Over the left wheel of a robot cleaner, this housing closes the wheel well, holds the swinging arm down in its bearings and carries the robot's weight onto the arm. From the floor under the robot's middle, x right, y forward and z up, the arm pivots at y 62.9, z 46.1 on a 31.4 mm journal at x -100 to -102.8 and a 4 mm pin ending at x -148.4; the chassis has the lower bearing halves and posts for ST2.9 screws at (-154, 31), (-140, -46.5) and (-94, 40), all ending at z 46.1, and the well for the wheel and the arm is x -102.5 to -145.5, y -37.8 to 81.5, up to z 72.5, with the 70 mm wheel at x -106 to -124. The arm takes 18 N at x -139.5, y 0, z 52.3, a 7 mm spring pulls 21 N from x -131.5, y -28, z 66.5 toward a horn on the arm at y 59.1, z 67.8, a switch with a 5 mm snout and 3.5 mm body looks down at x -117, y 62.9, the deck above is at z 80, with a 9 mm magnet seat at (-122, 70) down to z 78.5, and 200,000 are needed a year.

One ABS moulding, parted at the bearings' middle, does all these jobs: its lower edge carries the upper bearing halves, so the arm drops in from above and three screws secure it. The walls are about 2 mm and the roof 2.2, and the roof ends at z 74.7, which leaves the switch its height under the deck.

The weight goes through a 6 mm post that hangs from the roof to just above the arm. It is cored to 3 mm against sink marks, and 18 N gives under 1 MPa of pressure. The arm's top slopes 10° and bears on the post's front edge, 2.8 mm off its middle, which adds 18 × 2.8 / 16.7 = 3 MPa of bending; ABS carries the 4 MPa in all.

The spring hooks on a 3 × 3 mm bar between two cheeks 9 mm apart. Its bending stress is 21 × 9 / 4 / 4.5 = 10.5 MPa, which ABS carries. A 9 mm slot in the roof lets the spring be hooked in last, from above. A small block outside the wall shuts the pivot pin in. The switch's snout drops into a hole in the roof.

The model, in CadQuery:

```python
"""Left wheel housing."""

from math import acos, atan2, cos, degrees, hypot, radians, sin

import cadquery as cq

DRAFT = 0.6
WALL = 2.2
THIN = 2  # the spring's cheeks and the post's closed end
GLUE = 0.1  # play of a bonded seat, on the diameter
PLAY = 0.15  # running fit in plastic, on the diameter
BIG_CLEAR = 3.2
SNOUT_D = 5  # of the optical switches
MODULE = 0.6
PINION_T, WHEEL_T, IDLER_T = 12, 46, 20
OUTPUT_T = 45
STAGE = MODULE * (PINION_T + WHEEL_T) / 2
IDLE = MODULE * (PINION_T + IDLER_T) / 2
TRAIN_L = 2 * STAGE + IDLE + MODULE * (IDLER_T + OUTPUT_T) / 2
CASE_R = 17
PIVOT_D = 4
WHEEL_D = 70
WHEEL_FACE_X = 125
ARM_TILT = 10
ARM_Y, ARM_Z = TRAIN_L * cos(radians(ARM_TILT)), WHEEL_D / 2 + TRAIN_L * sin(radians(ARM_TILT))
WELL, WELL_ROOF, WELL_CORNER = (102.5, 145.5, -37.8, 81.5), 72.5, 8
WELL_SCREWS = [(154, 31), (140, -46.5), (94, 40)]
JOURNAL_D = 31.4
HORN_Z = 6.5
HOOK_Y = -28
HOOK_Z = 66.5
ARM_STOP_X, SPRING_SLOT = 139.5, 9
DROP_SWITCH_X = 117


def polar(r, az, at=(0, 0)):
    return at[0] + r * cos(radians(az)), at[1] + r * sin(radians(az))


def level(z):
    return cq.Workplane("XY", origin=(0, 0, z))


def hull(plane, p, a, q, b):
    """The outline round two circles (centre, radius)."""
    way = degrees(atan2(q[1] - p[1], q[0] - p[0]))
    turn = degrees(acos((a - b) / hypot(q[0] - p[0], q[1] - p[1])))
    return (
        plane.moveTo(*polar(a, way + turn, p))
        .threePointArc(polar(a, way + 180, p), polar(a, way - turn, p))
        .lineTo(*polar(b, way - turn, q))
        .threePointArc(polar(b, way, q), polar(b, way + turn, q))
        .close()
    )


def well(grow, top):
    """The well, up from the arm's axis; its rear corners are rounder than its front ones."""
    x0, x1, y0, y1 = WELL
    outline = (
        cq.Sketch()
        .rect(x1 - x0 + 2 * grow, y1 - y0 + 2 * grow)
        .vertices("<Y")
        .fillet(WELL_CORNER + grow)
        .reset()
        .vertices(">Y")
        .fillet(3 + grow)
        .reset()
    )
    return (
        cq.Workplane("XY", origin=((x0 + x1) / 2, (y0 + y1) / 2, ARM_Z))
        .placeSketch(outline)
        .extrude(top - ARM_Z, taper=DRAFT)
    )


def make_right_wheel_housing():
    roof, spring_x = WELL_ROOF + WALL, WHEEL_FACE_X + HORN_Z
    stop_z = WHEEL_D / 2 + CASE_R / cos(radians(ARM_TILT)) + 0.3

    housing = well(WALL, roof).faces(">Z").edges().fillet(2.5)
    for at in WELL_SCREWS:
        root = (min(max(at[0], WELL[0]), WELL[1] - 7 * (at[1] < WELL[2])), max(at[1], WELL[2]))
        housing = housing.union(hull(level(ARM_Z), at, 4.2, root, 5.5).extrude(WALL))

    # shuts the pivot pin in
    housing = housing.union(
        level(ARM_Z).center(WELL[1] + 2.75, ARM_Y).rect(3.5, 7.2).extrude(3.8, taper=DRAFT)
    )
    housing = housing.cut(well(0.15, WELL_ROOF))

    # the robot's weight rests on the arm through this post
    housing = housing.union(
        level(WELL_ROOF).center(ARM_STOP_X, 0).circle(6 / 2).extrude(stop_z - WELL_ROOF, taper=DRAFT)
    )
    housing = housing.cut(
        level(roof).center(ARM_STOP_X, 0).circle(3 / 2).extrude(stop_z + THIN - roof, taper=DRAFT)
    )

    # the spring is hooked from above, through a slot, on the horn and on a bar between two cheeks
    cheek_y0, cheek_y1 = WELL[2] - 1, HOOK_Y + 0.5
    housing = housing.union(
        level(WELL_ROOF)
        .pushPoints([(spring_x + side * (SPRING_SLOT + THIN) / 2, (cheek_y0 + cheek_y1) / 2) for side in (1, -1)])
        .rect(THIN, cheek_y1 - cheek_y0)
        .extrude(HOOK_Z - 1.5 - WELL_ROOF, taper=DRAFT)
    )
    housing = housing.union(
        cq.Workplane("XY", origin=(spring_x, HOOK_Y - 1.5, HOOK_Z)).box(SPRING_SLOT + THIN, 3, 3)
    )
    slot_y0 = WELL[2] + 1
    housing = housing.cut(
        level(WELL_ROOF).center(spring_x, (slot_y0 + ARM_Y) / 2).rect(SPRING_SLOT, ARM_Y - slot_y0).extrude(WALL)
    )
    housing = housing.cut(
        level(WELL_ROOF).center(DROP_SWITCH_X, ARM_Y).circle((SNOUT_D + GLUE) / 2).extrude(WALL)
    )
    housing = housing.cut(level(ARM_Z).pushPoints(WELL_SCREWS).circle(BIG_CLEAR / 2).extrude(WALL))

    # The bearings of a wheel's arm, half in the chassis and half in the housing.
    journal = (
        cq.Workplane("YZ", origin=(WELL[0] - 4, ARM_Y, ARM_Z)).circle(JOURNAL_D / 2 + PLAY).extrude(5)
    )
    pivot = (
        cq.Workplane("YZ", origin=(WELL[1] - 1, ARM_Y, ARM_Z)).circle((PIVOT_D + PLAY) / 2).extrude(4.1)
    )
    return housing.cut(journal).cut(pivot)


result = make_right_wheel_housing().mirror("YZ")
```
